Stacked up, these sheets form the wound core of a three-phase motor that gives 0.79 N m at peak and turns at up to 3,720 rpm. Round the core runs a rotor with twenty magnets, 10 mm long, on an inner diameter of 35.6 mm; inside it is an aluminium hub of 16.96 mm with a flat 7.98 mm from the axis, which takes the torque and the heat. The coils are wound in place with 0.35 mm enamelled wire, and 140,000 sheets are needed a year.

Ten pole pairs at 3,720 rpm take the field through 620 cycles a second. Thin sheet keeps the eddy losses down, so I use M270-35A, 0.35 mm thick. A progressive die suits 140,000 a year, and strip coated with bonding varnish lets the stack be baked into one block without welds that would short the sheets.

Eighteen teeth against twenty poles cog in 180 small steps a turn. The outside is 35 mm, for a 0.3 mm air gap.

Teeth 2 mm wide share the room with the copper. Their shoes are 0.8 mm thick at the tooth and leave slot mouths of 1.6 mm, enough for the wire to be laid in. The yoke is 1.7 mm deep, as it carries only about half of a tooth's flux. The 17 mm bore has a flat at 8 mm that lines up the sheets and keeps the stack from turning on the hub.

The model, in CadQuery:

```python
"""Stator lamination."""

import math
import cadquery as cq

LEAD = 0.3  # how far the slot's outline runs out past the rim, to cut it open
SLOTS = 18
STATOR_D, STATOR_BORE, STATOR_FLAT, YOKE_D = 35, 17, 8, 20.4
TOOTH_W, SHOE_T, SLOT_MOUTH, SLOT_FILLET = 2, 0.8, 1.6, 0.2
SHEET_T = 0.35


def polar(radius, degrees):
    return (radius * math.cos(math.radians(degrees)), radius * math.sin(math.radians(degrees)))


def slot_corners():
    """Corners of the stator slot that lies on +X, from the yoke out past the rim."""
    def on_tooth(radius):
        return polar(radius, 180 / SLOTS - math.degrees(math.asin(TOOTH_W / 2 / radius)))
    shoe = STATOR_D / 2 - SHOE_T
    upper = [on_tooth(YOKE_D / 2), on_tooth(shoe), (shoe + SLOT_FILLET, SLOT_MOUTH / 2), (STATOR_D / 2 + LEAD, SLOT_MOUTH / 2)]
    return [(x, -y) for x, y in upper] + upper[::-1]


def hub_profile():
    """The stator's bore with its driving flat."""
    half_flat = math.sqrt((STATOR_BORE / 2) ** 2 - STATOR_FLAT ** 2)
    return (
        cq.Workplane("XY")
        .moveTo(-STATOR_FLAT, -half_flat)
        .threePointArc((STATOR_BORE / 2, 0), (-STATOR_FLAT, half_flat))
        .close()
    )


slot = (
    cq.Workplane("XY")
    .polyline(slot_corners())
    .close()
    .extrude(SHEET_T)
    .edges("|Z")
    .edges("not >X")
    .fillet(SLOT_FILLET)
)

lamination = (
    cq.Workplane("XY")
    .circle(STATOR_D / 2)
    .extrude(SHEET_T)
    .cut(hub_profile().extrude(SHEET_T))
)
for i in range(SLOTS):
    lamination = lamination.cut(slot.rotate((0, 0, 0), (0, 0, 1), i * 360 / SLOTS))

result = lamination
```
